The forearm of a 12 kg robot rolls about its own length and carries the wrist in a fork. Datum: the wrist's tilt axis where it crosses the roll axis.

- Rear: a turned flange 435 mm behind, with a 74 mm spigot, eight M6 threads on 126 mm and a 5 mm dowel.
- Right and left, 56 mm from the roll axis: a reducer and a bearing cap, each with a 70 mm pilot and twelve M3 screws on 81 mm.
- Between them: the wrist, 84 mm wide, sweeping a 48 mm radius and tilting ±120°.
- Two motors, 40 mm square and 115 mm long, lie across the arm 121 mm behind, one 22 mm above the axis and one 22 mm below, facing opposite sides.
- Each motor hangs on a plate, the upper one's on the right face and the lower one's on the left, by three M4 screws: one 161 mm behind and 33 mm off the axis, two 89 mm behind, 12 and 32 mm off it.
- A belt cover closes each of these faces with five M3 screws: 26 mm behind and 47 mm above and below the axis, 86 mm behind and 48 mm above and below, and 182 mm behind on it.
- An 8 mm wire bundle runs inside. Its bracket sits on the right face with two M4 screws, 182 and 191 mm behind and 14 mm above the axis.
- On top: two conduit posts, 361 and 168 mm behind, on pads 51 and 60 mm above the axis, each with two M4 screws 24 mm apart across the arm.

The payload pulls 353 N, 245 mm ahead of the datum. Workshop dust and spray. 150 a year.

A hollow, curved body with a fork suits a sand casting: A356 with two cores, one for the hollow and one for the fork's gap. At 150 a year a pattern is cheaper than a metal mould.

The tube narrows from 94 to 86 mm and has 6 mm walls. Where it is 90 mm across, 353 N × 0.615 m on 31 cm³ gives only 7 MPa, so stiffness and sound casting set the wall.

The rear flange is 142 mm across and 11 mm thick. Its screws lie 16 mm outside the tube, where a straight driver reaches them.

The cheeks are 11.5 mm thick and 89 mm apart inside, and the gap behind the wrist is V-shaped to allow ±120°. Both outer faces have the same two windows, half a turn apart. In each, a 56 × 87 mm window passes one motor's flange and the other's tail, and a second window reaches the plugs.

CAD program (build123d, mm):

```python
"""Forearm. x runs forward along the roll axis (J4), y up and z to the right; the brief's datum, on the tilt axis (J5), lies at x = 630. J6 turns the tool."""

import math
from bisect import bisect
from collections import namedtuple
from functools import cache
from itertools import accumulate
from build123d import *

FOREARM_L = 630  # origin to the wrist centre, along J4
STOCK = 2.5  # on cast faces that are machined
DRAFT = math.tan(math.radians(1.5))
BLEND = 5  # cast fillets
LEAD = 0.5  # lead-in chamfers
ZERO_W = 5  # at its zero, a gauge blade drops into a slot on each side of a joint
PITCH = {3: 0.5, 4: 0.7, 5: 0.8, 6: 1, 8: 1.25, 10: 1.5, 12: 1.75, 14: 1, 16: 2, 20: 1.5}
TAP_DRILL = {3: 2.5, 4: 3.3, 5: 4.2, 6: 5, 8: 6.8, 10: 8.5, 12: 10.2, 14: 13, 20: 18.5}
CLEAR = {3: 3.4, 4: 4.5, 5: 5.5, 6: 6.6, 8: 9, 10: 11, 12: 13.5}
DRILL_POINT = 140
Reducer = namedtuple("Reducer", "od flange pcd screws screw rear_d rear front_d front out_d out_z out_pcd out_screws out_screw in_d")
J5_REDUCER = Reducer(90, -7, 81, 12, 3, 64, 14.5, 70, 22, 64, 24, 43, 8, 5, 20)  # its flange lies behind the seat
BELT_CENTRES = 123
ROLL_D, ROLL_PCD, ROLL_FACE, ROLL_SPIGOT = 142, 126, 195, 74  # the screws lie outside the tube and its pads, so a straight driver reaches them
FOREARM_FLANGE, FOREARM_WALL = 11, 6
FOREARM_ROWS = [(ROLL_FACE + 5, -47, 47, -47, 47, 2, 0), (260, -45, 45, -45, 45, 2, 0), (360, -43, 43, -43, 43, 2, 0), (410, -48, 48, -47, 47, 2.4, 0), (470, -53, 53, -52, 52, 3.2, 0), (500, -53, 53, -52, 52, 3.2, 0)]
ROLL_DOWEL = (5, 12)
CHEEK_IN, CHEEK_OUT = 44.5, 56
FORK_R, FORK_HALF, FORK_BACK, FORK_WIDEST = 54, 56, -215, -135  # side outline, x from the wrist centre
J5_RANGE, FORK_CLEAR = 120, 50
WRIST_MOTOR_Y = 22
WRIST_MOTOR_X = -math.sqrt(BELT_CENTRES**2 - WRIST_MOTOR_Y**2)
MOTOR_WINDOW = (56, 87)  # takes one motor's flange and the other's tail
PLUG_WINDOW, PLUG_WINDOW_AT = (36, 67), (-157, -8.5)  # over the other motor's plugs
MOTOR_PLATE_SCREWS = [(-161, 33), (-89, 12), (-89, 32)]
WRIST_TIE_AT = (-182, 14)  # foot of the harness's bracket on the right cheek
COVER_SCREWS = [(-26, 47), (-26, -47), (-86, 48), (-86, -48), (-182, 0)]
POSTS = [(252, 51), (445, 60)]  # along the forearm, and the height of the pad
POST_W = 46
POST_FOOT = 26
Cut = namedtuple("Cut", "kind plane spots size depth above cored lead", defaults=(0, 0, 0))
MIDDLE_SPOT = [(0, 0)]
SIDES = {"+X": ((0, 1, 0), (1, 0, 0)), "-X": ((0, 1, 0), (-1, 0, 0)), "+Y": ((1, 0, 0), (0, 1, 0)), "-Y": ((1, 0, 0), (0, -1, 0)), "+Z": ((1, 0, 0), (0, 0, 1)), "-Z": ((1, 0, 0), (0, 0, -1))}


def side(looks, x=0, y=0, z=0):
    """The plane through a point that looks along an axis."""
    return Plane((x, y, z), *SIDES[looks])


def polar(r, angle):
    return r * math.cos(math.radians(angle)), r * math.sin(math.radians(angle))


def circle(pcd, count, start=None):
    """Spots on a bolt circle, half a step off the x axis unless a start angle is given."""
    return [polar(pcd / 2, (180 / count if start is None else start) + 360 * k / count) for k in range(count)]


def faced(plane, size, above=STOCK + 2, spots=MIDDLE_SPOT, cored=0):
    """A flat, open all round: a diameter, or (wide, high)."""
    return Cut("face", plane, spots, size, 0, above, cored)


def seat(plane, d, depth, cored=0, spots=MIDDLE_SPOT):
    """A bore of H7 with a lead-in."""
    return Cut("seat", plane, spots, d, depth, 0, cored, LEAD)


def backed(plane, inner, outer):
    """The far side of a flange, faced from its edge with a disc cutter."""
    return Cut("back", plane, MIDDLE_SPOT, inner, 6, 0, outer)


def pocket(plane, w, h, r, depth, spots=MIDDLE_SPOT, above=0):
    return Cut("pocket", plane, spots, (w, h, r), depth, above)


def drilled(plane, spots, d, depth, above=0):
    return Cut("drill", plane, spots, d, depth, above)


def tapped(plane, spots, m, depth):
    return Cut("tap", plane, spots, m, depth)


def reamed(plane, spots, d, depth):
    return Cut("ream", plane, spots, d, depth)


def zero_slot(plane, x, y, long, depth, across=False):
    """One of a joint's two slots for the zero gauge, along the plane's x or across it."""
    return pocket(plane, *((ZERO_W, long) if across else (long, ZERO_W)), 2.3, depth, [(x, y)], 1)


def pilot_hole(cut):
    """Diameter and full depth of the drill that goes first."""
    if cut.kind == "tap":
        return TAP_DRILL[cut.size], cut.depth + 2 * PITCH[cut.size]
    return (cut.size - 0.2, cut.depth + 0.5) if cut.kind == "ream" else (cut.size, cut.depth)


def turned(outline):
    """A solid about z from its (radius, z) outline."""
    with BuildPart() as round_part:
        with BuildSketch(Plane.XZ):
            Polygon(*dict.fromkeys(outline), align=None)
        revolve(axis=Axis.Z)
    return round_part.part


def removed(cut):
    """The room that a feature leaves at one spot."""
    if isinstance(cut.size, tuple):
        with BuildPart() as room:
            with BuildSketch(Plane.XY.offset(-cut.depth)):
                RectangleRounded(*cut.size) if cut.kind == "pocket" else Rectangle(*cut.size)
            extrude(amount=cut.depth + cut.above)
        return room.part
    r = cut.size / 2
    if cut.kind == "back":
        return turned([(r, 0), (cut.cored / 2 + 2, 0), (cut.cored / 2 + 2, -cut.depth), (r, -cut.depth)])
    outline = [(0, cut.above), (r + cut.lead, cut.above), *([(r, -cut.lead)] if cut.lead else []), (r, -cut.depth)]
    if cut.kind in ("drill", "tap", "ream"):
        d, deep = pilot_hole(cut)
        return turned(outline + [(d / 2, -cut.depth), (d / 2, -deep), (0, -deep - d / 2 / math.tan(math.radians(DRILL_POINT / 2)))])
    return turned(outline + [(0, -cut.depth)])


def places(cut, lift=0):
    return [cut.plane.location * Pos(x, y, lift) for x, y in cut.spots]


def machine(cuts):
    """Takes the features, in order, from the part that is being built."""
    for cut in cuts.values():
        room = removed(cut)
        add([place * room for place in places(cut)], mode=Mode.SUBTRACT)


def rod(d, z0, z1, spots=MIDDLE_SPOT, plane=Plane.XY, mode=Mode.ADD):
    """Cylinders from z0 to z1 over a plane, in the part that is being built."""
    with Locations(*[plane.location * Pos(x, y, (z0 + z1) / 2) for x, y in spots]):
        Cylinder(d / 2, abs(z1 - z0), mode=mode)


def oblong(x0, x1, y0, y1, r, z):
    """A rounded rectangle at a height, for lofts."""
    outline = Wire.make_polygon([(x0, y0, z), (x1, y0, z), (x1, y1, z), (x0, y1, z)])
    return outline.fillet_2d(r, outline.vertices())


def drafted(x0, x1, y0, y1, levels, r=4, parting=0):
    """A cast pad through the given heights, full size at the parting and drafted away from it."""
    lean = [DRAFT * abs(z - parting) for z in levels]
    return Solid.make_loft([oblong(x0 + e, x1 - e, y0 + e, y1 - e, r, z) for z, e in zip(levels, lean)], ruled=True)


Sheet = namedtuple("Sheet", "t r bends")  # bends: (x in the flat, angle), all along y
Tie = namedtuple("Tie", "sheet wide screws finger skew ties", defaults=(1,))
TIE_FINGER_W = 14
WRIST_TIE = Tie(Sheet(2, 2, [(10, -90), (59, -90)]), TIE_FINGER_W, [(0, 0), (-9, 0)], 42, 0)


def section(x, y0, y1, z0, z1, n, mid, slope, side):
    """The outline across X at x: y0 to y1 wide at height mid, z0 to z1 high. n: 2 an ellipse, 3 full, 6 nearly square; (above, below) if they differ. Both halves lean in from mid by slope, the draft."""
    y, half, edges = (y0 + y1) / 2, (y1 - y0) / 2, []
    for high, power in zip((z1 - mid, z0 - mid), n if isinstance(n, tuple) else (n, n)):
        if abs(high) < 1e-6:
            edges.append(Edge.make_line((x, y1, mid), (x, y0, mid)))
            continue
        lean = min(slope * abs(high), 0.6 * half)
        turns = [k * math.pi / 400 for k in range(401)]
        rise = [abs(math.sin(t)) ** (2 / power) if 0 < k < 400 else 0 for k, t in enumerate(turns)]
        fine = [Vector(x, y + (half - lean * r) * math.copysign(abs(math.cos(t)) ** (2 / power), math.cos(t)), mid + high * r) for t, r in zip(turns, rise)]
        run = [0, *accumulate((b - a).length for a, b in zip(fine, fine[1:]))]
        spots = [(bisect(run, s := run[-1] * k / 12) - 1, s) for k in range(1, 12)]
        points = [fine[0], *(fine[i] + (fine[i + 1] - fine[i]) * ((s - run[i]) / (run[i + 1] - run[i])) for i, s in spots), fine[-1]]
        ways = [Vector(0, -lean, way * high).normalized() * (run[-1] / 12) for way in (1, -1)]
        edges.append(Edge.make_spline(points, ways, parameters=list(range(13)), scale=False))
    return Wire([edges[side < 0], Edge.make_line((x, y0, mid), (x, y1, mid))] if side else edges)


def rounded(s, depth, how):
    """Rows that close the end s over depth: a "dome", a barrel about "y" or "z" (which narrows at its tip, for draft), or "flat" with an edge of that radius."""
    x, y0, y1, z0, z1, n, mid = s
    y, out = (y0 + y1) / 2, []
    for f in (0.12, 0.2, 0.3, 0.4, 0.5, 0.6, 0.7, 0.8, 0.87, 0.93, 0.97, 0.99, 1):
        fy, fz = {"dome": (f, f), "y": (1, f), "z": (f, 1 - (1 - f) ** 4 * 1.3), "flat": (1, 1)}[how]
        edge = abs(depth) * (1 - f) * (how == "flat")
        out.append((x + depth * (1 - math.sqrt(1 - f * f)), y + (y0 - y) * fy + edge, y + (y1 - y) * fy - edge, mid + (z0 - mid) * fz + edge, mid + (z1 - mid) * fz - edge, n, mid))
    return out


def even(rows):
    """Rows at even steps, on curves that pass through the given ones and never overshoot them: a loft through uneven sections bulges."""
    flat = [(*r[:5], *(r[5] if isinstance(r[5], tuple) else (r[5], r[5])), r[6]) for r in rows]
    steps = [math.hypot(b[0] - a[0], max(abs(v - u) for u, v in zip(a[1:5], b[1:5]))) for a, b in zip(flat, flat[1:])]
    rates = [[(v - u) / h for u, v in zip(a, b)] for a, b, h in zip(flat, flat[1:], steps)]
    slopes = [rates[0], *([2 * p * q / (p + q) if p * q > 0 else 0 for p, q in zip(a, b)] for a, b in zip(rates, rates[1:])), rates[-1]]
    out, count = [], min(max(round(sum(steps) / 15), 20), 40)
    for i in range(count):
        s, k = i * sum(steps) / (count - 1), 0
        while k < len(steps) - 1 and s > steps[k]:
            s, k = s - steps[k], k + 1
        t, h = s / steps[k], steps[k]
        r = [(1 + 2 * t) * (1 - t) ** 2 * a + t * (1 - t) ** 2 * h * p + t * t * (3 - 2 * t) * b + t * t * (t - 1) * h * q for a, b, p, q in zip(flat[k], flat[k + 1], slopes[k], slopes[k + 1])]
        out.append((*r[:5], (r[5], r[6]), r[7]))
    return out


def laid(rows, wall, start, end, past):
    rows = [(*r[:5], r[5] if len(r) > 5 else 2.5, r[6] if len(r) > 6 else (r[3] + r[4]) / 2) for r in rows]
    if wall:
        slope = lambda k, i: (rows[min(k + 1, len(rows) - 1)][i] - rows[max(k - 1, 0)][i]) / (rows[min(k + 1, len(rows) - 1)][0] - rows[max(k - 1, 0)][0])
        rows = [(r[0], *(r[i] + wall * math.hypot(1, slope(k, i)) * (1 if i % 2 else -1) for i in range(1, 5)), *r[5:]) for k, r in enumerate(rows)]
    for way, how in ((1, start), (-1, end)):
        first, rest = (rows[0], rows[1:]) if way > 0 else (rows[-1], rows[-2::-1])
        first = (first[0] + way * (wall if how else -past * bool(wall)), *first[1:])
        rows = ((rounded(first, way * max(how[0] - wall, 1), how[1]) if how else [first]) + rest)[::way]
    return even(rows)


def body(rows, wall=0.0, start=None, end=None, side=0, past=1.0, draft=1.5, at=Plane.XY):
    """A smooth solid along X through rows (x, y0, y1, z0, z1, n, mid); n and mid may be left off; mid = z0 (a flat bottom) is for solid bodies with square or dome ends only.
    start, end: (depth, "dome", "y", "z" or "flat") closes that end inside the first or last x, round or with an edge radius, and the next row lies further in than depth; None cuts it square and leaves it open.
    With wall: the room inside, which runs past an open end. side: 1 or -1 gives only what lies above or below mid; a room then reaches 1 past it, so that a half shell is the one less the other. at: where X, Y and Z lie."""
    rows = [(*r[:6], r[6] - side * bool(wall)) for r in laid(rows, wall, start, end, past)]
    near = [(rows[max(k - 1, 0)], rows[min(k + 1, len(rows) - 1)]) for k in range(len(rows))]
    steep = [min(math.hypot(1, max(abs(b[1] - a[1]), abs(b[2] - a[2])) / (b[0] - a[0])), 4) for a, b in near]
    return Solid.make_loft([at * section(*r, math.tan(math.radians(draft)) * s, side) for r, s in zip(rows, steep)])


def case_spots(reducer):
    return circle(reducer.pcd, reducer.screws)


FORK_SIDES = [Location(), Rot(180, 0, 0)]  # right for J5, left for J6: the same pieces, half a turn about J4
CHEEKS = [Plane(Pos(FOREARM_L, 0) * turn * Pos(0, 0, CHEEK_OUT)) for turn in FORK_SIDES]
WINDOW_AT, CORE_HOLE = (WRIST_MOTOR_X - 4, 0), 46
ROLL_SCREWS, ROLL_DOWEL_SPOT = circle(ROLL_PCD, 8, 0), circle(ROLL_PCD, 8)[0]
POST_SCREWS = [(0, -12), (0, 12)]
WRIST_TIE_FACE = Plane(CHEEKS[0].location * Pos(*WRIST_TIE_AT))
POST_FACES = [side("+Y", x + POST_FOOT - 9, y) for x, y in POSTS]
FOREARM_CUTS = {
    **{f"{name} {what}": cut for name, cheek in zip(("right", "left"), CHEEKS) for what, cut in (
        ("cheek", faced(cheek, (FORK_R - FORK_BACK + 10, 2 * FORK_HALF + 10), spots=[((FORK_R + FORK_BACK) / 2, 0)])),
        ("J5 seat", seat(cheek, J5_REDUCER.front_d, CHEEK_OUT - CHEEK_IN + 1, J5_REDUCER.front_d - 6)),
        ("motor window", pocket(cheek, *MOTOR_WINDOW, 3.5, 9, [WINDOW_AT])),
        ("plug window", pocket(cheek, *PLUG_WINDOW, 3.5, 9, [PLUG_WINDOW_AT])),
        ("J5 screws", tapped(cheek, case_spots(J5_REDUCER), 3, 8)),
        ("plate screws", tapped(cheek, MOTOR_PLATE_SCREWS, 4, 9)),
        ("cover screws", tapped(cheek, COVER_SCREWS, 3, 8)))},
    "tie screws": tapped(WRIST_TIE_FACE, WRIST_TIE.screws, 4, 9),
    "zero slot": zero_slot(side("+Y", FOREARM_L, FORK_R, -CHEEK_IN), 0, 0, 15, 3, True),
    "flange face": faced(side("-X", ROLL_FACE), ROLL_D + 6, STOCK + 4, cored=ROLL_SPIGOT - 8),
    "back of the flange": backed(side("-X", ROLL_FACE + FOREARM_FLANGE), ROLL_PCD - 11, ROLL_D),
    "spigot seat": seat(side("-X", ROLL_FACE), ROLL_SPIGOT, 6, ROLL_SPIGOT - 6),
    "flange holes": drilled(side("-X", ROLL_FACE), ROLL_SCREWS, CLEAR[6], FOREARM_FLANGE + 1),
    "dowel hole": reamed(side("-X", ROLL_FACE, *ROLL_DOWEL_SPOT), MIDDLE_SPOT, ROLL_DOWEL[0], 6),
    **{f"post {k} {what}": cut for k, face in enumerate(POST_FACES, 1) for what, cut in (("pad", faced(face, (POST_FOOT + 14, POST_W + 4))), ("screws", tapped(face, POST_SCREWS, 4, 8)))},
}


def fork_outline(inset, z, back=FORK_BACK, tail=FORK_WIDEST, crease=0):
    """The side outline of the fork and its covers, about J5: round in front, and a full curve from tail to back, where its halves may meet in a crease."""
    r, half = FORK_R - inset, FORK_HALF - inset
    pull = tail + (back - tail) * 0.7
    quarters = [Edge.make_bezier((tail, s * half, z), (pull, s * half, z), (back + half * math.tan(math.radians(crease)), s * half * 0.7, z), (back, 0, z)) for s in (1, -1)]
    return Wire([Edge.make_three_point_arc((0, -r, z), (r, 0, z), (0, r, z)), Edge.make_line((0, r, z), (tail, half, z)), *quarters, Edge.make_line((tail, -half, z), (0, -r, z))])


def fork_gap(clear, half):
    """The room that the wrist body sweeps between the cheeks."""
    lean = math.radians(180 - J5_RANGE)
    with BuildPart() as gap:
        with BuildSketch() as sweep_room:
            Polygon((-clear / math.sin(lean), 0), *((-(clear + 70 * math.cos(lean)) / math.sin(lean), -70), (70, -70), (70, 70)), (-(clear + 70 * math.cos(lean)) / math.sin(lean), 70), align=None)
            fillet(sweep_room.vertices().sort_by_distance((0, 0, 0))[0], 20)
        extrude(amount=half, both=True)
    return gap.part


@cache
def forearm_outside():
    with BuildPart() as forearm:
        add(body(FOREARM_ROWS))
        add(Pos(FOREARM_L, 0) * Solid.make_loft([fork_outline(e, z, FORK_BACK + e) for e, z in ((0, -CHEEK_OUT - STOCK), (-1.5, 0), (0, CHEEK_OUT + STOCK))], ruled=True))
        back = FOREARM_FLANGE + STOCK + 1.5
        with BuildPart():
            rod(ROLL_D, -8, back + 1, plane=side("+X", ROLL_FACE))
            add(drafted(ROLL_FACE - STOCK - 1.5, ROLL_FACE + back, -80, 80, (-80, 0, 80)), mode=Mode.INTERSECT)
        add(side("+X", ROLL_FACE).location * turned([(0, 0), (48.5, 0), (48.5, back + 1), (44, back + 12), (0, back + 12)]))
        add([drafted(x - 3, x + POST_FOOT + 3, 30, y + STOCK, (-POST_W / 2, 0, POST_W / 2), 3) for x, y in POSTS])
        fillet(forearm.edges(Select.NEW).filter_by(lambda edge: edge.center().X < FOREARM_ROWS[2][0]), BLEND)
    return forearm.part


@cache
def forearm_rooms():
    """The hollow from the flange to the motor room, and the gap of the fork."""
    with BuildPart() as room:
        inset, half = FOREARM_WALL + 1, CHEEK_OUT - FOREARM_WALL - 1
        add(Pos(FOREARM_L, 0) * Solid.make_loft([fork_outline(inset, z, FORK_BACK + inset) for z in (-half, half)], ruled=True))
        add(Pos(FOREARM_L, 0) * fork_gap(FORK_CLEAR + FOREARM_WALL, 60), mode=Mode.SUBTRACT)
        rod(11, -60, 60, [(FOREARM_L + x, y) for x, y in COVER_SCREWS[2:4]], mode=Mode.SUBTRACT)
        add(body([(ROLL_FACE + 20, *FOREARM_ROWS[0][1:]), *FOREARM_ROWS[1:5]], FOREARM_WALL))
        rod(ROLL_SPIGOT - 6, -8, 30, plane=side("+X", ROLL_FACE))
        for cheek in CHEEKS:
            rod(CORE_HOLE, -10, STOCK + 1, [WINDOW_AT], cheek)
    with BuildPart() as gap:
        add(fork_gap(FORK_CLEAR, CHEEK_IN))
        rod(J5_REDUCER.front_d - 6, -CHEEK_OUT - STOCK - 1, CHEEK_OUT + STOCK + 1)
    return room.part, Pos(FOREARM_L, 0) * gap.part


with BuildPart() as forearm:
    add(forearm_outside())
    add(forearm_rooms(), mode=Mode.SUBTRACT)
    machine(FOREARM_CUTS)

result = forearm.part
```
